- Stiff end for a pleated fabric cover that closes the front of a lift column; one above and one below the moving carriage.
- Datum: the cover's front face and its middle plane; x runs backward.
- The cover's end is a flat U-shaped fold, open to the rear, 347 mm wide outside, 71 mm deep and 18 mm broad, which is bonded to the frame.
- Side plates of the carriage: inner faces 181.5 mm either side of the middle. Each has a 4.5 mm hole at x 58, 4 mm beyond the carriage's edge.
- Fixed rails fill 120.5 to 154.5 mm from the middle, from x 40 backward. Unmachined steel bars start at x 72.
- The frame must be removable from outside.
- Load: only the pull of the fabric. 240 a year.

The fold sets the shape: a flat U, 347 mm wide with a band of 18 mm, laser-cut from S235 plate. That puts the legs' inner edges at 155.5 mm, 1 mm outside the rails.

The legs stop at x 66. The bars behind are unmachined and may bow, so 6 mm is left to them; the last few millimetres of the fold can hang free.

At each leg's end a tab reaches 8 mm outward to touch the side plate. An M4 thread runs into its edge, so the fitter undoes the cover from outside. This thread decides the thickness: 7.94 mm leaves about 2 mm of steel on either side of it, and puts its axis 4 mm from the carriage, where the hole is.

Powder coating follows. The bond to the fabric is made on the bench, with the frame lying flat.

CAD program (build123d, mm):

```python
"""Carriage frame."""

from math import radians, tan
from typing import NamedTuple
from build123d import *

UP = (0, 0, 1)
BASE = (Align.CENTER, Align.CENTER, Align.MIN)
T8 = 7.94
PITCH = {3: 0.5, 4: 0.7, 5: 0.8, 6: 1, 8: 1.25, 10: 1.5, 12: 1.75, 16: 2}


class Holes(NamedTuple):
    """Like holes, from their mouths along one way: "cut", "drill", "ream" and "tap" go through; "blind" is tapped and "seat" reamed to a depth."""

    kind: str
    d: float
    mouths: list
    along: tuple
    depth: float
    sink: tuple = (0, 0)

    @property
    def core(self):
        """The drill that goes first."""
        if self.kind in ("tap", "blind"):
            return round(self.d - PITCH[self.d], 1)
        return round(self.d - (0.5 if self.d > 13 else 0.2), 1) if self.kind in ("ream", "seat") else self.d

    @property
    def core_depth(self):
        return self.depth + (3 * PITCH[self.d] if self.kind == "blind" else 0.5 if self.kind == "seat" else 1)


def both(half, middle=0):
    return middle - half, middle + half


CARRIAGE_W = 363
BELLOWS_W = 347
BELLOWS_DEEP = 71
FRAME_BAND = 18
FRAME_LUG_R = 8
SIDE_LUG_X = 58
SIDE_FRAME_TAPS = [Holes("blind", 4, [(SIDE_LUG_X, side * CARRIAGE_W / 2, T8 / 2)], (0, -side, 0), 10) for side in (-1, 1)]


def bore(places, d, depth, point=False):
    with Locations(*places):
        Cylinder(d / 2, depth, align=BASE, mode=Mode.SUBTRACT)
        if point:
            with Locations((0, 0, depth)):
                Cone(d / 2, 0, d / 2 / tan(radians(59)), align=BASE, mode=Mode.SUBTRACT)


def drill(*sets):
    for holes in sets:
        places = [Location(Plane(mouth, z_dir=holes.along)) for mouth in holes.mouths]
        bore(places, holes.d, holes.depth)
        if holes.kind in ("blind", "seat"):
            bore(places, holes.core, holes.core_depth, point=True)
        if holes.sink[0]:
            bore(places, *holes.sink)


def outline(points, plane=Plane.XY):
    with BuildSketch(plane) as sketch:
        with BuildLine():
            Polyline(*points, close=True)
        make_face()
    return sketch.sketch


def block(xs, ys, zs, mode=Mode.ADD):
    with Locations((sum(xs) / 2, sum(ys) / 2, sum(zs) / 2)):
        Box(abs(xs[1] - xs[0]), abs(ys[1] - ys[0]), abs(zs[1] - zs[0]), mode=mode)


def channel(inset, band, deep=BELLOWS_DEEP):
    """A U that opens toward +x."""
    out, inner = BELLOWS_W / 2 - inset, BELLOWS_W / 2 - inset - band
    return [(inset, -out), (deep, -out), (deep, -inner), (inset + band, -inner), (inset + band, inner), (deep, inner), (deep, out), (inset, out)]


with BuildPart() as frame:
    extrude(outline(channel(0, FRAME_BAND, SIDE_LUG_X + FRAME_LUG_R)), T8, dir=UP)  # its legs end with their lugs, 6 clear of the unmachined bars
    for side in (-1, 1):
        block(both(FRAME_LUG_R, SIDE_LUG_X), (side * BELLOWS_W / 2, side * CARRIAGE_W / 2), (0, T8))
    drill(*SIDE_FRAME_TAPS)

result = frame.part
```
